Central body of a model aircraft servo; 100,000 a year. Datum in mm: output axis x = y = 0, z up from the servo's base.

- Covers: walls 0.6; meet it at z 7.9 and 15.8; outline 19.8 x 8.2, x −15.7 to 4.1. Upper cover's bore: radius 3.55 about the output.
- Pins: 1.2 at (−4.5, 0), 0.8 at (−8.66, −0.58). Lowest wheels: 6.81 across from z 15.7, 5.61 from z 14.95. Another 6.81 wheel turns on the first pin from z 17.2.
- Motor, from below: 6.0 can, 2.0 nose, 1.77 pinion from z 14.7, face at z 13.8, (−11.93, 0.23).
- Output: 1.59 journal, 2.0 shank above z 16.3; 3.2 washer underneath at z 19.2; lug 30° wide, radii 1.75 to 2.85, down to z 17.2. Stop it at ±80° against 0.14 N m.
- Potentiometer: 6.6 wide, top at z 14.15.
- Board: top at z 7.1.
- M1 screws pass at (−14.65, −3.05), (−7.9, 3.05). The second is the longer; its boss is in the upper cover, from z 17.3.
- Air: dry to damp. The gears still mesh with centres 0.07 wider than these.

Every rotating part takes its centre from this piece, so it is one injection moulding in unfilled PA6, which flows into the 0.5 side walls left beside the 6.81 wheel. Damp swells it by up to 1.3%, so the 4.5 between the output and the first pin grows by 0.06; the teeth allow 0.07.

A deck up to z 15.8 separates gears from motor; wells for the low wheels leave 0.2 at their tips. The pin holes are 1.17 and 0.78, for a press fit. A 2.01 pilot centres the motor's nose, and the 6.08 pocket leaves room for glue.

A tower of radius 3.53 locates the upper cover with 0.02 of play each side and carries the washer. Its curved track spans 95° each way, which stops the 30° lug at 80°. The lug presses with 0.14 / 0.0023 = 61 N on 1.1 x 2.0, or 28 MPa.

The output's journal runs in a 1.6 bore, 1.35 long with its 0.15 lead-in. The bore is reamed after moulding, as the play is only 0.01. Side ribs key the potentiometer to within 1° each way, and glue holds it still. Tongues below the lower joint locate the cover and end 0.05 above the board.

The part in FreeCAD (millimetres):

```python
"""Middle case."""

import FreeCAD as App
import Part
from FreeCAD import Vector
from math import cos, radians, sin, tan

LENGTH, WIDTH, CORNER_R = 19.8, 8.2, 0.5
LEAD_END = WIDTH / 2
MOTOR_END = LEAD_END - LENGTH
MIDDLE = LEAD_END - LENGTH / 2
LOWER_SEAM = 7.9
UPPER_SEAM = 15.8
EDGE_R = 0.2
DRAFT = 0.5
WALL = 0.6
DECK_T = 1.0
LIP_PLAY, TOWER_PLAY = 0.05, 0.02  # each side, between the case parts, and at the tower that centres the top cover
LIP_H, LIP_REACH, LIP_DRAFT = 0.6, 4.2, 5  # locates the top cover at the motor end
RIB, RIB_X = 0.8, -3.8  # ribs that key the potentiometer and hold the board
BAY_X = -9.4  # where the board's bay ends, beside the motor's sleeve
LEAD_IN, ROOM = 0.15, 0.1  # chamfers, and the gap between parts that must not touch
DECK_TOP = 15.15  # under the second wheel: the train is sunk, so that the long screw's boss has room above it
DECK_UNDER = DECK_TOP - DECK_T
SCREWS = [(-14.65, -3.05), (-7.9, 3.05)]
SCREW_D = 1.0
SCREW_HOLE = 1.1
COLUMN_R = 1.05
MESHES = {1: (0.15, 9, 36), 2: (0.15, 12, 44), 3: (0.15, 20, 36), 4: (0.15, 12, 44), 5: (0.2, 12, 33)}
SHIFT = 0.4
WHEEL_ADDENDUM = {1: 1.1, 2: 1.1, 3: 1.1, 4: 1.1, 5: 1.0}
CENTRES = {n: m * (pinion + wheel) / 2 for n, (m, pinion, wheel) in MESHES.items()}
B_ANGLE = 188  # direction from pin A to pin B
MOTOR_ANGLE = 166  # direction from pin B to the motor


def polar(start, distance, angle):
    return (start[0] + distance * cos(radians(angle)), start[1] + distance * sin(radians(angle)))


OUTPUT = (0, 0)
PIN_A = polar(OUTPUT, CENTRES[5], 180)
PIN_B = polar(PIN_A, CENTRES[4], B_ANGLE)
MOTOR = polar(PIN_B, CENTRES[1], MOTOR_ANGLE)
PINS = {"A": dict(at=PIN_A, d=1.2, length=9, foot=13.6, press=0.03), "B": dict(at=PIN_B, d=0.8, length=6, foot=14.1, press=0.02)}
PIN_LEAD_IN = 0.08
PIN_BOSS_R = 1.1  # round each pin, above and below the deck
GEARS = {
    1: dict(pin=PINS["B"], z=14.95, length=1.4, face=0.5),
    2: dict(pin=PINS["A"], z=15.7, length=1.5, face=0.4),
    3: dict(pin=PINS["B"], z=16.35, length=2.1, face=0.6),
    4: dict(pin=PINS["A"], z=17.2, length=4.2, face=1.2),
}
TIP_ROOM = 0.2
WELL_FLOOR = GEARS[1]["z"] - TIP_ROOM
WHEEL_Z = 19.4
LOWER_BORE = 1.6
BEARING_R, BEARING_TOP = 1.4, 15.5  # the lower bearing's boss on the deck
TURRET_ROOM_R = 3.55
WASHER_T = 0.2
STOP_INNER, STOP_OUTER, STOP_ANGLE, STOP_L = 1.75, 2.85, 15, 2.2  # the stop lug under the wheel: radii, half its angle, length
TRAVEL = 80  # each way to the stops; pulses of 0.9 to 2.1 ms command 60
TOWER_TOP, TOWER_SLOT = WHEEL_Z - WASHER_T, 2.3  # carries the washer and the stop track
MOTOR_D = 6.0
MOTOR_FACE = 13.8
MOTOR_NOSE_D = 2.0
MOTOR_NOSE_H = 0.8
DISH_D = 4.2
NOSE_PLAY, GLUE_GAP = 0.01, 0.08  # the nose centres the motor in the deck, and the can is glued
BOARD_TOP = 7.1
BOARD_PLAY = 0.05
Z_AXIS = Vector(0, 0, 1)


def lean(height, angle=DRAFT):
    """How far a drafted wall moves in over that height."""
    return height * tan(radians(angle))


def cylinder(at, radius, bottom, top):
    return Part.makeCylinder(radius, top - bottom, Vector(*at, bottom))


def cone(at, lower, upper, bottom, top):
    return Part.makeCone(lower, upper, top - bottom, Vector(*at, bottom))


def rounded_rectangle(x, y, length, width, radius):
    """An outline: the centres of its arcs, their radius, and the angle at which the first one starts."""
    dx, dy = length / 2 - radius, width / 2 - radius
    return [(x + dx, y + dy), (x - dx, y + dy), (x - dx, y - dy), (x + dx, y - dy)], radius, 0


def outline_wire(outline, z, inset=0):
    """The outline at that height, its arcs joined by tangent lines."""
    centres, radius, first = outline
    turn = 360 / len(centres)
    arcs = [Part.makeCircle(radius - inset, Vector(*centre, z), Z_AXIS, first + i * turn, first + (i + 1) * turn)
            for i, centre in enumerate(centres)]
    edges = []
    for arc, following in zip(arcs, arcs[1:] + arcs[:1]):
        edges += [arc, Part.makeLine(arc.Vertexes[-1].Point, following.Vertexes[0].Point)]
    return Part.Wire(edges)


def drafted(outline, start, end, angle=DRAFT):
    """The outline, drawn from one height to another with its sides leaning in."""
    inset = lean(abs(end - start), angle)
    return Part.makeLoft([outline_wire(outline, start), outline_wire(outline, end, inset)], True, True)


def case_outline(inset, corner=CORNER_R):
    """The case in plan, so far inside its outline at the upper seam."""
    return rounded_rectangle(MIDDLE, 0, LENGTH - 2 * inset, WIDTH - 2 * inset, corner)


def sector(inner, outer, angle, start, end, inset=0):
    """Part of a ring about the output axis, angle to each side of +x."""
    corners = [Vector(inner, 0, start), Vector(outer, 0, start), Vector(outer - inset, 0, end), Vector(inner + inset, 0, end)]
    profile = Part.Face(Part.makePolygon(corners + corners[:1]))
    return profile.rotated(Vector(), Z_AXIS, -angle).revolve(Vector(), Z_AXIS, 2 * angle)


def wheel_tip(mesh):
    module, _, teeth = MESHES[mesh]
    return module * (teeth + 2 * (WHEEL_ADDENDUM[mesh] - SHIFT))


SEAM_INSET = lean(UPPER_SEAM - LOWER_SEAM)  # the sides lean in from the upper seam to the base
STEM_SLOT = ([OUTPUT, (-WIDTH, 0)], TOWER_SLOT / 2, -90)


def rib_outline(inset, reach):
    """Two corner posts and two side ribs, which reach inward from that inset."""
    side = WIDTH / 2 - inset - reach / 2
    posts = [rounded_rectangle(side, y, reach, reach, EDGE_R) for y in (side, -side)]
    return posts + [rounded_rectangle(RIB_X, y, RIB, reach, EDGE_R) for y in (side, -side)]


def deck_wells():
    """The room in the deck for the first two wheels, the motor's pinion, the long screw and the output's stem."""
    wells = []
    for at, radius, floor in ((PIN_B, wheel_tip(1) / 2 + TIP_ROOM, WELL_FLOOR), (PIN_A, wheel_tip(2) / 2 + TIP_ROOM, DECK_TOP),
                              (MOTOR, DISH_D / 2, MOTOR_FACE + MOTOR_NOSE_H)):
        wells.append(cylinder(at, radius, floor, UPPER_SEAM))
    # Beside the wheels the long screw lies free in a groove between two cheeks, open towards the gears
    x, y = SCREWS[1]
    depth = UPPER_SEAM - WELL_FLOOR
    wells.append(cylinder(SCREWS[1], SCREW_HOLE / 2, WELL_FLOOR, UPPER_SEAM))
    wells.append(Part.makeBox(SCREW_HOLE, COLUMN_R, depth, Vector(x - SCREW_HOLE / 2, y - COLUMN_R, WELL_FLOOR)))
    wells.append(Part.makeBox(2 * COLUMN_R, COLUMN_R, depth, Vector(x - COLUMN_R, y - SCREW_D / 2 - COLUMN_R, WELL_FLOOR)))
    wells.append(Part.Face(outline_wire(STEM_SLOT, DECK_TOP)).extrude(Vector(0, 0, UPPER_SEAM - DECK_TOP)))
    return wells


def make_tower():
    """The tower locates the top cover, carries the thrust washer and stops the output."""
    inset = lean(TOWER_TOP - UPPER_SEAM)
    radius = TURRET_ROOM_R - TOWER_PLAY
    # The seam is turned to the side that the wheel's room cuts away
    tower = cone(OUTPUT, radius, radius - inset, UPPER_SEAM, TOWER_TOP).rotated(Vector(), Z_AXIS, 180)
    tower = tower.makeChamfer(LEAD_IN, [e for e in tower.Edges if e.CenterOfMass.z > TOWER_TOP - 0.01])
    wheel_room = wheel_tip(4) / 2 + 2 * ROOM
    track = sector(STOP_INNER - ROOM, STOP_OUTER + ROOM, TRAVEL + STOP_ANGLE, TOWER_TOP - STOP_L, TOWER_TOP)
    track = track.makeFillet(ROOM, [e for e in track.Edges if abs(e.Length - STOP_L) < 1e-4])
    return tower.cut([
        cone(PIN_A, wheel_room, wheel_room + inset, UPPER_SEAM, TOWER_TOP),
        drafted(STEM_SLOT, UPPER_SEAM, TOWER_TOP, -DRAFT),
        track,
    ])


def make_lip():
    """The lip round the motor end of the deck."""
    lip = drafted(case_outline(WALL + LIP_PLAY), UPPER_SEAM, UPPER_SEAM + LIP_H, LIP_DRAFT)
    return lip.cut([
        Part.Face(outline_wire(case_outline(2 * WALL + LIP_PLAY), UPPER_SEAM)).extrude(Vector(0, 0, LIP_H)),
        Part.makeBox(LENGTH, WIDTH, LIP_H, Vector(MOTOR_END + LIP_REACH, -WIDTH / 2, UPPER_SEAM)),
        Part.makeBox(LENGTH, WIDTH, LIP_H, Vector(MOTOR_END, SCREWS[0][1] + COLUMN_R + LEAD_IN - WIDTH, UPPER_SEAM)),
    ])


def make_stop_room():
    """The room under the stop track, its sides leaning in."""
    top = TOWER_TOP - STOP_L - DECK_T
    height = top - DECK_UNDER
    angle = TRAVEL - STOP_ANGLE
    corners = [Vector(*OUTPUT, DECK_UNDER), Vector(*polar(OUTPUT, WIDTH, -angle), DECK_UNDER),
               Vector(*polar(OUTPUT, WIDTH, angle), DECK_UNDER)]
    wedge = Part.Face(Part.makePolygon(corners + corners[:1]))
    wedge = wedge.extrude(Vector(lean(height) / sin(radians(angle)), 0, height))
    return sector(STOP_INNER, STOP_OUTER, TRAVEL, DECK_UNDER, top, lean(height)).common(wedge)


def make_pockets(inner):
    """Pockets for the motor, and for the potentiometer and the board's parts."""
    height = DECK_UNDER - LOWER_SEAM
    slope = Vector(lean(height), 0, height)
    sleeve = MOTOR_D / 2 + WALL + ROOM
    x, y = SCREWS[1]
    bay = drafted(case_outline(inner), LOWER_SEAM, DECK_UNDER)
    bay = bay.cut([
        Part.makePlane(LENGTH, WIDTH, Vector(BAY_X - LENGTH, -WIDTH / 2, LOWER_SEAM)).extrude(slope),
        Part.makePlane(LENGTH, WIDTH, Vector(x - COLUMN_R / 2 - LENGTH, MOTOR[1], LOWER_SEAM)).extrude(slope),
        cone(MOTOR, sleeve, sleeve + lean(height), LOWER_SEAM, DECK_UNDER).rotated(Vector(*MOTOR, 0), Z_AXIS, 180),
        # A round land about the long screw, run out into the wall
        drafted(([(x, y + WIDTH / 2), (x, y)], COLUMN_R, 0), LOWER_SEAM, DECK_UNDER, -DRAFT),
    ])
    solids = [drafted(rib, LOWER_SEAM, DECK_UNDER, -DRAFT) for rib in rib_outline(inner - EDGE_R, RIB + EDGE_R)]
    for pin in PINS.values():
        solids.append(cylinder(pin["at"], PIN_BOSS_R, pin["foot"] - WALL, DECK_UNDER))
    bay = bay.cut(solids)
    seat = (MOTOR_D + GLUE_GAP) / 2
    return bay.fuse([
        cone(MOTOR, seat + lean(MOTOR_FACE - LOWER_SEAM), seat, LOWER_SEAM, MOTOR_FACE),
        cone(MOTOR, seat + EDGE_R, seat, LOWER_SEAM, LOWER_SEAM + 2 * EDGE_R),
        make_stop_room(),
    ])


def make_middle_case():
    inner = SEAM_INSET + WALL

    case = drafted(case_outline(0), UPPER_SEAM, LOWER_SEAM)
    case = case.fuse([make_tower(), make_lip()])
    case = case.cut(make_pockets(inner))

    # Tongues locate the bottom cover and keep the board down
    tongues = rib_outline(inner + LIP_PLAY, RIB - LIP_PLAY)
    corner = inner + LIP_PLAY + RIB / 2
    tongues.append(rounded_rectangle(MOTOR_END + corner, WIDTH / 2 - corner, RIB, RIB, EDGE_R))
    case = case.fuse([drafted(tongue, LOWER_SEAM, BOARD_TOP + BOARD_PLAY, LIP_DRAFT) for tongue in tongues])

    # The wells, gear seats, pin holes, the motor's pilot, the lower bearing and the screw holes
    case = case.cut(deck_wells())
    bosses, holes = [], []
    for gear in (GEARS[1], GEARS[2]):
        pin, z = gear["pin"], gear["z"]
        bosses.append(cylinder(pin["at"], PIN_BOSS_R, DECK_UNDER, z))
        hole = (pin["d"] - pin["press"]) / 2
        holes.append(cylinder(pin["at"], hole, pin["foot"], z))
        holes.append(cone(pin["at"], hole, hole + PIN_LEAD_IN, z - PIN_LEAD_IN, z))
    pilot = (MOTOR_NOSE_D + NOSE_PLAY) / 2
    holes.append(cylinder(MOTOR, pilot, MOTOR_FACE, MOTOR_FACE + MOTOR_NOSE_H))
    holes.append(cone(MOTOR, pilot + LEAD_IN, pilot, MOTOR_FACE, MOTOR_FACE + LEAD_IN))
    bosses.append(cylinder(OUTPUT, BEARING_R, DECK_TOP, BEARING_TOP))
    holes.append(cylinder(OUTPUT, LOWER_BORE / 2, DECK_UNDER, BEARING_TOP))
    holes.append(cone(OUTPUT, LOWER_BORE / 2, LOWER_BORE / 2 + LEAD_IN, BEARING_TOP - LEAD_IN, BEARING_TOP))
    for at in SCREWS:
        holes.append(cylinder(at, SCREW_HOLE / 2, LOWER_SEAM, UPPER_SEAM))
        holes.append(cone(at, SCREW_HOLE / 2 + ROOM, SCREW_D / 2, LOWER_SEAM, LOWER_SEAM + LEAD_IN))
    return case.fuse(bosses).cut(holes).removeSplitter()


result = make_middle_case()
Part.show(result)
```
